A safety clutch on a 17 mm shaft needs three identical discs. Two grip a hardened steel star between them; the third sits between the spring and the circlip. All three turn with the shaft, while the star may slip.

The shaft has a keyway 4 mm wide, its floor 7.3 mm from the centre. From the supporting collar to the circlip there are 8.5 mm, which also hold the 2.5 mm star and the spring at its 1.5 mm working height. The star's hub is 24 mm outside with a 17.2 mm bore. The spring presses with 85 N.

The clutch should slip near 0.35 N m, running dry, and must not seize after months at rest. Slips are short and rare. The discs have to slide along the shaft freely. With three clutches in each product we need 13,500 a year.

Dry slip against hardened steel, without seizing, points to phosphor bronze. At a friction of 0.2, two faces under 85 N at a mean radius of 10.3 mm give 2 x 0.2 x 85 x 0.0103 = 0.35 N m, as asked.

The space leaves 4.5 mm for three discs, so each is 1.5 mm thick. The outside matches the star's hub at 24 mm. The bore is 17.2 mm, which lets the disc follow the spring along the shaft.

A tab on the bore drives it. It is 3.8 mm wide in the 4 mm keyway and ends 7.5 mm from the centre, 0.2 mm off the floor. Each gripping disc passes half the torque, about 22 N at the tab. On roughly 1.1 mm² of contact that is 20 MPa, well within hard-rolled bronze.

Being flat, the disc is laser-cut from strip and tumbled, so that no burr scores the star.

The part in build123d (millimetres):

```python
"""Small friction disc."""

from build123d import *

PLATE_T = 6
PILOT_H = 1.5
NIP = 0.2
LOWER_POST = 12
UPPER_POST = 15
BOARD_T, COVER_T = 1.6, 1.5
STAR_LIFT, STAR_T, FRICTION_T, CUT_PLAY = 4, 2.5, 1.5, 0.2  # the star above the rear plate; laser-cut bores and tabs
KEYWAY = 4
KEYWAY_DEPTH = 1.2
SHIM_T, FORK_H, READER_H, DISC_T, DISC_LIFT = 3, 7.5, 3, 0.6, 7
BUSH_RIM = 1
RING_WALL = 1.5
SLIDE_T = 1
FLAT_RING_T = 1.2


class Joint:
    """The sizes of one joint; each height follows from the one below it."""

    def __init__(self, **sizes):
        self.__dict__.update(sizes)
        self.end = -self.output + self.rim_t + self.gap  # the housing's open end
        self.seal_top = self.end + 1 + self.seal_w
        self.gear_face = -self.output + self.flange_t
        self.spline_top = self.gear_face + self.spline_w
        self.seat = self.gear_face + self.gear_len
        self.web_top = self.seat + self.web
        self.front_bearing = self.web_top - self.bearing_w
        self.front_seat = self.front_bearing - self.wave_h  # the front bearing floats on its wave washer
        self.stack = self.web_top + 1 + self.winding
        self.stack_top = self.stack + self.stack_len
        self.plate_top = self.sleeve_top + PLATE_T
        self.rear_bearing = self.sleeve_top - PILOT_H - NIP
        self.retainer = self.rear_bearing - self.retainer_t
        self.retainer_seat = self.retainer + self.retainer_screw_len
        self.star = self.plate_top + STAR_LIFT
        self.clutch = self.star + STAR_T + FRICTION_T  # the wave spring's seat
        self.clip = self.clutch + self.clutch_h + FRICTION_T
        self.hub = self.clip + self.clip_t + self.clip_edge
        self.hub_seat = self.journal - 2
        self.key_floor = self.journal / 2 - KEYWAY_DEPTH
        self.key_end = self.star - FRICTION_T - 0.5
        self.board = self.plate_top + LOWER_POST
        self.board_top = self.board + BOARD_T
        self.disc = self.board_top + DISC_LIFT
        self.shaft_top = self.disc + DISC_T + 0.5
        self.magnet = self.board_top + SHIM_T + FORK_H
        self.cover = self.board_top + UPPER_POST
        self.axle_top = self.magnet + READER_H
        self.axle_seat = -self.output - self.axle_boss
        self.axle_free = self.axle_d - 0.2
        self.ring_thread = self.axle_d - 1
        self.ring_seat = self.ring_thread + 2 * RING_WALL
        self.seal_floor = self.gear_face - self.inner_seal_w - 0.3
        self.neck = self.cover + COVER_T + BUSH_RIM
        self.cap_seat = self.cover + COVER_T + self.top_post
        self.ring_r = self.port_d / 2 - FLAT_RING_T  # under the flat ring
        self.step_r = self.ring_r - SLIDE_T


LARGE = Joint(
    name="Large", body_d=119, port_d=116, port=70.5, output=65.2, top=68, blend=13, wall=3, rim_z=46, rim_slope=12, cap_edge=12,
    rim_t=2.7, gap=4, flange_t=9.2, flange_hub=90, flange_recess=64, pilot=92,
    screw=4, port_screws=10, bolt_circle=102, port_screw_len=12, port_thread=9.5, keyhole=8.6, twist=9, hexagon=7, hexagon_h=2.8, washer=8, washer_t=0.8,
    boss=8, boss_h=8, port_floor=29, window=(52, -10, 41), ribs=range(60, 301, 30),
    seal_d=112, seal_w=6, gear_size=25, gear_d=110, gear_len=34, spline_d=85, spline_w=12, flex_t=3.3, teeth_d=63.5,
    gear_screws=12, gear_screw_len=30, out_screws=16, out_circle=77, out_screw_len=12,
    web=4, sleeve_top=11, plate_d=106, plate_circle=96, plate_screws=(60, 120, 240, 300), flat=45,
    stator_d=85, stack_len=13, winding=5.5, stator_rim=2.2, gap_d=63, rotor_bore=32, lead_y=-18,
    bearing="6805", journal=25, bearing_d=37, bearing_w=7, inner_ring=28.8, wave_n=60, wave_h=1.6, wave_free=2.8, wave_t=0.5, shaft_end=24, shaft_bore=20,
    retainer_d=52, retainer_t=3, retainer_circle=45, retainer_screw=3, retainer_screw_len=12,
    land=22, inner_seal_d=28, inner_seal_w=4, lock_screw=16,
    friction_d=34, clutch_n=320, clutch_h=2.2, clutch_free=4, clip_t=1.2, clip_groove=23.9, clip_edge=1.7, clip_w=3, clip_lug=4.4, clip_hole=2,
    axle_d=18, axle_bore=14, axle_press=0.06, axle_boss=5, bush_d=16, bush_web=12, bush_bore=8, hub_d=34, disc_circle=29, disc_d=56, magnet_d=46,
    brake_r=35.5, brake_angle=146, spoke_fillet=6, head_angle=180, post_circle=99, posts=(45, 135, 225, 315), top_post=12, board_d=106,
    rated=67, peak=150)
SMALL = Joint(
    name="Small", body_d=77, port_d=75, port=46, output=48.65, top=55.5, blend=9, wall=2.5, rim_z=24, rim_slope=21, cap_edge=9,
    rim_t=2.5, gap=3.75, flange_t=7.65, flange_hub=55, flange_recess=34, pilot=56,
    screw=3, port_screws=8, bolt_circle=64, port_screw_len=8, port_thread=6, keyhole=6.8, twist=11, hexagon=5.5, hexagon_h=2, washer=6, washer_t=0.5,
    boss=6.5, boss_h=6.5, port_floor=22, window=(34, -8, 23), ribs=(),
    seal_d=72, seal_w=4, gear_size=14, gear_d=70, gear_len=23.5, spline_d=50, spline_w=7, flex_t=2.4, teeth_d=35.6,
    gear_screws=8, gear_screw_len=22, out_screws=8, out_circle=44, out_screw_len=10,
    web=3, sleeve_top=5, plate_d=68, plate_circle=59, plate_screws=(45, 168, 270), flat=27.5,
    stator_d=50, stack_len=8, winding=4, stator_rim=1.6, gap_d=35, rotor_bore=26, lead_y=-10,
    bearing="6803", journal=17, bearing_d=26, bearing_w=5, inner_ring=19.9, wave_n=35, wave_h=1.4, wave_free=2.4, wave_t=0.3, shaft_end=16, shaft_bore=13,
    retainer_d=36, retainer_t=2, retainer_circle=31, retainer_screw=2, retainer_screw_len=10,
    land=15, inner_seal_d=21, inner_seal_w=3, lock_screw=12,
    friction_d=24, clutch_n=85, clutch_h=1.5, clutch_free=2.7, clip_t=1, clip_groove=16.2, clip_edge=1.2, clip_w=2.3, clip_lug=3.8, clip_hole=1.7,
    axle_d=12, axle_bore=8.5, axle_press=0.04, axle_boss=3, bush_d=12, bush_web=9, bush_bore=6, hub_d=25, disc_circle=20.5, disc_d=32, magnet_d=22,
    brake_r=24, brake_angle=210, spoke_fillet=1.5, head_angle=120, post_circle=60, posts=(60, 180, 300), top_post=8, board_d=68,
    rated=7.8, peak=28)
LARGE.sockets = {"motor": (37, -19, 270), "port power": (38, -3.5, 90), "port bus": (41.5, 22, 90), "axle power": (37, 11.5, 90), "axle bus": (31, 24, 90), "fused power": (10, 44.5, 0),
                 "disc": (-44, 19, 0), "ring": (-44, -19, 0)}
SMALL.sockets = {"motor": (22.5, -12, 270), "port power": (22.5, 0.5, 270), "port bus": (22.5, 11, 90), "axle power": (-9.5, -24, 160), "axle bus": (3.5, -26, 0), "fused power": (4.5, -20, 0),
                 "disc": (5.5, 26, 80), "ring": (-25, 8.5, 160)}
LARGE.lengths = {"motor": 70, "disc": 38, "ring": 35, "port power": 57, "port bus": 50, "axle power": 54, "axle bus": 70, "fused power": 60}
SMALL.lengths = {"motor": 65, "disc": 39, "ring": 36, "port power": 34, "port bus": 22, "axle power": 38, "axle bus": 45, "fused power": 39}
LARGE.ties = {"power": (27.5, -29.8, 49.4), "bus": (27.5, 30.7, 48.5)}
SMALL.ties = {"power": (19, 23.5, 36), "bus": (16, 22, 32)}
LARGE.pin_side, SMALL.pin_side = 1, -1


def friction_outline(j):
    """A ring with a tab for the shaft's keyway"""
    with BuildSketch() as disc:
        Circle(j.friction_d / 2)
        Circle((j.journal + CUT_PLAY) / 2, mode=Mode.SUBTRACT)
        with Locations((-j.key_floor - CUT_PLAY, 0)):
            Rectangle(2 * KEYWAY_DEPTH, KEYWAY - CUT_PLAY, align=(Align.MAX, Align.CENTER))
    return disc.sketch


j = SMALL

with BuildPart() as disc:
    extrude(friction_outline(j), FRICTION_T)

result = disc.part
```
